The cover frame of a demolition robot stands on five square posts, and each needs a foot that can be unscrewed from the deck. Datum: the post's axis; x along the machine's side, y across it.

- Post: 30 × 30 mm tube with a 3 mm wall, welded on top.
- Deck: flat steel with M8 threads at x 34 and x 60, y 0.
- The cover's inner face runs 17 mm outboard of the axis.
- Load: the post's share of covers and control box, shaken by the breaker, comes to about 1.5 kN up or down.
- The closed post is welded all round at both ends, and hot gas must be able to leave it.
- 150 needed yearly.

With the cover 17 mm from the post's axis there is no room for a screw outboard, so the foot runs along the wall and both screws stand on one side of the post. It is 32 mm wide and 90 mm long, from x -16 to 74. On three sides it stands only 1 mm out from the tube, which leaves 1 mm to the cover.

That one-sided layout puts the foot in bending. From the tube's face to the first screw is 19 mm, so 1.5 kN gives 28.5 N m. Beside the screw's hole 23 mm of width remain. At 8 mm thickness the stress there is 116 MPa; at 4 mm it would be 465 MPa, beyond S235.

The first screw's head clears the tube by 12.5 mm, room for the weld. Both holes are 9 mm, to make up for distortion in the frame. A 10 mm hole under the post lets the gas out. The blank is laser-cut and stays flat.

The part in build123d (millimetres):

```python
"""Post foot."""

from build123d import *

CLEAR = {3: 3.4, 4: 4.5, 5: 5.5, 6: 6.6, 8: 9, 10: 11, 12: 13.5, 16: 17.5, 20: 22}  # ISO 273 holes
TUBE = 30
POST_FOOT, POST_FOOT_SCREWS = (90, 32, 8), (34, 60)


def holes(d, *spots):
    with Locations(*spots):
        Circle(d / 2, mode=Mode.SUBTRACT)


with BuildPart() as foot:
    with BuildSketch():
        with Locations((-TUBE / 2 - 1, 0)):
            Rectangle(*POST_FOOT[:2], align=(Align.MIN, Align.CENTER))
        holes(CLEAR[8], *[(x, 0) for x in POST_FOOT_SCREWS])
        holes(10, (0, 0))  # vents the post
    extrude(amount=POST_FOOT[2])

result = foot.part
```
